- Job: the top half of a 200 mm drone ball. It closes over the copter, clamps it at the seam and takes blows. It should look like a soccer ball.
- Datum: seam plane, ball axis, angles anticlockwise from above.
- Lower half, at radius 102.7 every 45° from 0°: posts 3.4 mm thick stand 1.0 above the seam, with thread holes down to 4.0 below it. The copter's eyes lie round them, flush with the seam.
- Lower half's pins, 1.1 mm thick: 2.2 high at radius 99.3, at 19.5, 63, 117, 155° and opposite; 1.9 high at radius 100.6, at 77 and 257°.
- Screws: 1.7 x 6, head 3.2 x 1.4, tapered tip 1.4 long.
- Rotors sweep to radius 93.2 and reach 11.1 above the seam; air enters from above.
- Across everything: 220 mm at most.
- Load: 22 N on the pole.
- Quantity: 60,000 a year.

Air has to enter and blows have to be absorbed, which calls for slender ribs in a tough plastic: PA6, injection moulded along the pole.

- The lattice is a truncated icosahedron with the middle of a rib at the pole. Ten feet meet the rim.
- Ribs are 3.7 x 1.6 mm. Taken as a straight beam with held ends, the pole rib, 40 mm long, sees 22 x 40 / 8 / 1.46 = 75 MPa with its edges rounded, above conditioned nylon's yield near 45 MPa. It will bend far, and a hard blow may leave a set. I accept that for low mass.
- Bosses are 3.6 mm high. A counterbore 1.4 deep sinks the head flush and puts its seat 2.2 above the seam. The screw then ends 3.8 below, inside its hole, with 3.4 mm of full thread in the post.
- Recesses of 3.6 mm take the posts. They are 1.2 deep, 0.2 more than the posts' height, and leave 1.0 mm of plastic under each head. At just the height of the posts, a moulding that strays by 0.1 would stand a post on the recess floor, and the seam would no longer clamp the copter's eyes.
- Small lugs inside the rim carry 1.3 mm holes for the eight long pins; two blind holes in the rim take the others.

The part in FreeCAD (millimetres):

```python
"""Upper cage."""

import math
import FreeCAD as App
import Part
from FreeCAD import Vector

DRAFT = 1
SIDE_DRAFT = 0.6  # only the default of lean(); this part uses DRAFT throughout
PLAY = 0.2  # of slip fits, and over the posts and the two short pins: twice what a moulding strays
BALL_R = 100
RIB_T, RIB_W, FOOT_W = 1.6, 3.7, 3.2  # the ribs that reach the rim taper to FOOT_W
CELL_FILLET = 2.5
RIB_ROUND = 0.6  # on the ribs' outer edges; the inner ones stay sharp, where the mould's halves meet
RIM_IN, RIM_OUT, SEAM = 100.2, 102, 0.2
UPPER_RIM, UPPER_BOSS = 2.8, 3.6
BOSSES, BOSS_CIRCLE_R, BOSS_R, BOSS_BLEND = 8, 102.7, 3.5, 4
LUG_ANGLES = [a + half for half in (0, 180) for a in (19.5, 63, 117, 155)]
LUG_W, LUG_IN, LUG_PIN_R = 3.4, 97.8, 99.3
LUG_HOLE = 1.3
KEY_ANGLES, KEY_R, KEY_H = (77, 257), 100.6, 1.9  # two pins under the rim itself: a cage that is turned wrongly stands on them
PHI = (1 + math.sqrt(5)) / 2
NODES = {  # one quarter of a cage, from the pole down; J and K are where the ribs from F and I meet the rim
    "A": (0, 1, 3 * PHI), "B": (PHI, 2, 2 * PHI + 1), "C": (1, 2 + PHI, 2 * PHI), "D": (2, 2 * PHI + 1, PHI),
    "E": (1, 3 * PHI, 0), "F": (2 + PHI, 2 * PHI, 1), "G": (2 * PHI + 1, PHI, 2), "H": (2 * PHI, 1, 2 + PHI),
    "I": (3 * PHI, 0, 1), "J": (2 + PHI, 2 * PHI, 0), "K": (1, 0, 0),
}
CELLS = {  # corners, anticlockwise from outside; Bx is B mirrored to -x, By to -y
    "polar hexagon": "A Ay By Hy H B",
    "polar pentagon": "A B C Cx Bx",
    "shoulder hexagon": "B H G F D C",
    "side pentagon": "H Hy Gy I G",
    "end hexagon": "C D E Ex Dx Cx",
    "half pentagon": "D F J E",
    "half hexagon": "G I K J F",
}
BLUNT = {"end hexagon": ("D", 3.3), "side pentagon": ("G", 2.6)}  # an upright flat in the corners where one rib would overhang the next
FEET = (("E", "D", 3.6), ("J", "F", 3), ("K", "I", 3))  # node on the rim, node above it, width
SCREW_HEAD_H = 1.4
CLEARANCE = 2
COUNTERBORE = 3.5
POST_D = 3.4
POST_UP = 1  # the posts enter the upper bosses, and give each screw two diameters of full thread
ORIGIN, Z_AXIS = Vector(0, 0, 0), Vector(0, 0, 1)


def lean(height, angle=SIDE_DRAFT):
    """How far a drafted wall leans over its height."""
    return abs(height) * math.tan(math.radians(angle))


def extrude_drafted(profile, z, amount, angle=DRAFT):
    """Extrudes a level profile(inset, z) up or down, with walls that lean in by the draft."""
    return Part.makeLoft([profile(0, z), profile(lean(amount, angle), z + amount)], True, True)


def polar(radius, angle, z=0):
    return Vector(radius * math.cos(math.radians(angle)), radius * math.sin(math.radians(angle)), z)


def towards(start, end, distance):
    return start + (end - start).normalize() * distance


def node(name):
    x, y, z = NODES[name[0]]
    return Vector(-x if "x" in name else x, -y if "y" in name else y, z).normalize()


def quarters(shape):
    """The shape and those of its mirror images in XZ and YZ that lie elsewhere."""
    shapes, center = [shape], shape.BoundBox.Center
    for normal, offset in ((Vector(1, 0, 0), center.x), (Vector(0, 1, 0), center.y)):
        if abs(offset) > 1:
            shapes += [s.mirror(ORIGIN, normal) for s in shapes]
    return shapes


def cell_walls(cell):
    """The flanks of the ribs round a cell, as points and normals that face into it."""
    names, walls = CELLS[cell].split(), []
    corners = [node(n) for n in names]
    for a, b in zip(corners, corners[1:] + corners[:1]):
        if a.z == b.z == 0:
            walls.append((Vector(0, 0, -2 * CELL_FILLET), Z_AXIS))
            continue
        inward = a.cross(b).normalize()
        p, q = [v * BALL_R + inward * ((RIB_W if v.z else FOOT_W) / 2) for v in (a, b)]
        walls.append((p, (a + b).cross(q - p)))
    corner, distance = BLUNT.get(cell, ("", 0))
    for name in [n for n in names if n[0] == corner]:
        across = node(name).cross(Z_AXIS).normalize()
        across = across * math.copysign(1, across.dot(sum(corners, Vector())))
        walls.append((across * distance, across))
    return walls


def cell_axis(cell):
    return sum((node(n) for n in CELLS[cell].split()), Vector()).normalize()


def window(cell):
    """The opening of one cell, with round corners."""
    axis = cell_axis(cell)
    opening = Part.makeBox(1.6 * BALL_R, 1.6 * BALL_R, 0.25 * BALL_R, Vector(-0.8 * BALL_R, -0.8 * BALL_R, 0.8 * BALL_R))
    opening.Placement = App.Placement(ORIGIN, App.Rotation(Z_AXIS, axis))
    for point, normal in cell_walls(cell):
        behind = Part.makeBox(8 * BALL_R, 8 * BALL_R, 4 * BALL_R, Vector(-4 * BALL_R, -4 * BALL_R, -4 * BALL_R))
        behind.Placement = App.Placement(point, App.Rotation(Z_AXIS, normal))
        opening = opening.cut(behind)
    opening = opening.Solids[0]
    return opening.makeFillet(CELL_FILLET, [e for e in opening.Edges if abs(e.tangentAt(e.FirstParameter).dot(axis)) > 0.5])


def windows():
    return [copy for cell in CELLS for copy in quarters(window(cell))]


def lattice():
    """The ribs, with the pole up, from the top of the rim."""
    below = Part.makeBox(4 * BALL_R, 4 * BALL_R, 2 * BALL_R, Vector(-2 * BALL_R, -2 * BALL_R, UPPER_RIM - 2 * BALL_R))
    outer = Part.makeSphere(BALL_R).rotated(ORIGIN, Z_AXIS, 45)
    inner = Part.makeSphere(BALL_R - RIB_T).rotated(ORIGIN, Z_AXIS, 45)
    ribs = outer.cut(below).cut(inner).cut(windows())
    edges = []
    for flank in [f for f in ribs.Faces if not isinstance(f.Surface, Part.Sphere)]:
        for e in flank.Edges:
            middle = e.valueAt((e.FirstParameter + e.LastParameter) / 2)
            if middle.Length > BALL_R - 0.01 and middle.z > UPPER_RIM + 0.01:
                edges.append(e)
    return ribs.makeFillet(RIB_ROUND, edges)


def outline(inset, z):
    """The band with its bosses, blended into each other."""
    step, blend_r = 360 / BOSSES, RIM_OUT + BOSS_BLEND
    half = math.degrees(math.acos(
        (BOSS_CIRCLE_R**2 + blend_r**2 - (BOSS_R + BOSS_BLEND)**2) / (2 * BOSS_CIRCLE_R * blend_r)))
    edges = []
    for i in range(BOSSES):
        angle = i * step
        boss = polar(BOSS_CIRCLE_R, angle, z)
        before, after = polar(blend_r, angle - half, z), polar(blend_r, angle + half, z)
        p = polar(RIM_OUT - inset, angle - half, z)
        q = towards(boss, before, BOSS_R - inset)
        r = towards(boss, after, BOSS_R - inset)
        s = polar(RIM_OUT - inset, angle + half, z)
        t = polar(RIM_OUT - inset, angle + step - half, z)
        edges += [
            Part.Arc(p, towards(before, (p + q) * 0.5, BOSS_BLEND + inset), q).toShape(),
            Part.Arc(q, polar(BOSS_CIRCLE_R + BOSS_R - inset, angle, z), r).toShape(),
            Part.Arc(r, towards(after, (r + s) * 0.5, BOSS_BLEND + inset), s).toShape(),
            Part.Arc(s, polar(RIM_OUT - inset, angle + step / 2, z), t).toShape(),
        ]
    return Part.Wire(edges)


def rounded(centres, radius, z):
    """A slot round two centres or a rounded rectangle round four, anticlockwise from the one at +x, -y."""
    turn = 360 / len(centres)
    arcs = [[Vector(x, y, z) + polar(radius, turn * (i + t) - 90) for t in (0, 0.5, 1)] for i, (x, y) in enumerate(centres)]
    edges = []
    for arc, following in zip(arcs, arcs[1:] + arcs[:1]):
        edges += [Part.Arc(*arc).toShape(), Part.LineSegment(arc[2], following[0]).toShape()]
    return Part.Wire(edges)


def rectangle(x_min, x_max, width, z):
    y = width / 2
    return Part.makePolygon([Vector(x_min, -y, z), Vector(x_max, -y, z), Vector(x_max, y, z), Vector(x_min, y, z), Vector(x_min, -y, z)])


def rim(rim_h, boss_h, lug_angles):
    """What both halves have at the equator: band, bosses, lugs and the ribs' feet, with the pole up."""
    half = extrude_drafted(outline, 0, rim_h)
    half = half.makeFillet(0.5, [e for e in half.Edges if e.BoundBox.ZMin > rim_h - 0.01])
    half = half.makeChamfer(SEAM, [e for e in half.Edges if e.BoundBox.ZMax < 0.01])

    ends = [(BOSS_CIRCLE_R, 0), (BOSS_CIRCLE_R - 2 * BOSS_R, 0)]
    pad = extrude_drafted(lambda inset, z: rounded(ends, BOSS_R - 0.15 - inset, z), rim_h - 1, boss_h - rim_h + 1)
    pad = pad.makeFillet(0.3, [e for e in pad.Edges if e.BoundBox.ZMin > boss_h - 0.01])
    half = half.fuse([pad.rotated(ORIGIN, Z_AXIS, i * 360 / BOSSES) for i in range(BOSSES)])
    half = half.cut(Part.makeCone(RIM_IN + lean(boss_h, DRAFT), RIM_IN, boss_h))

    corner = 0.7
    x_min, x_max, y = LUG_IN + corner, RIM_IN + 0.9 - corner, LUG_W / 2 - corner
    corners = [(x_max, -y), (x_max, y), (x_min, y), (x_min, -y)]
    lug = extrude_drafted(lambda inset, z: rounded(corners, corner - inset, z), rim_h, -rim_h)
    inside = [lug.rotated(ORIGIN, Z_AXIS, angle) for angle in lug_angles]

    foot_in = BALL_R - RIB_T + 0.1
    foot_out = foot_in + RIB_T + 0.6
    for low, high, width in FEET:
        at = node(low) + (node(high) - node(low)) * (rim_h / BALL_R / node(high).z)
        angle, top = math.degrees(math.atan2(at.y, at.x)), boss_h if low == "K" else rim_h
        foot = extrude_drafted(
            lambda inset, z: rectangle(foot_in + inset, foot_out - inset, width - 2 * inset, z), top, -top)
        inside += [foot.rotated(ORIGIN, Z_AXIS, a) for a in {angle, -angle, 180 - angle, 180 + angle}]
    return half.fuse(inside).removeSplitter()


bosses = [polar(BOSS_CIRCLE_R, i * 360 / BOSSES) for i in range(BOSSES)]

upper = rim(UPPER_RIM, UPPER_BOSS, LUG_ANGLES)
head = Vector(0, 0, UPPER_BOSS - SCREW_HEAD_H)
upper = upper.cut([Part.makeCylinder(COUNTERBORE / 2, SCREW_HEAD_H, p + head) for p in bosses])
upper = upper.cut([Part.makeCylinder(CLEARANCE / 2, UPPER_BOSS, p) for p in bosses])
upper = upper.cut([Part.makeCylinder((POST_D + PLAY) / 2, POST_UP + PLAY, p) for p in bosses])
upper = upper.cut([Part.makeCylinder(LUG_HOLE / 2, UPPER_RIM, polar(LUG_PIN_R, a)) for a in LUG_ANGLES])
upper = upper.cut([Part.makeCylinder(LUG_HOLE / 2, KEY_H + PLAY, polar(KEY_R, a)) for a in KEY_ANGLES])
upper = upper.fuse(lattice())

result = upper
Part.show(result)
```
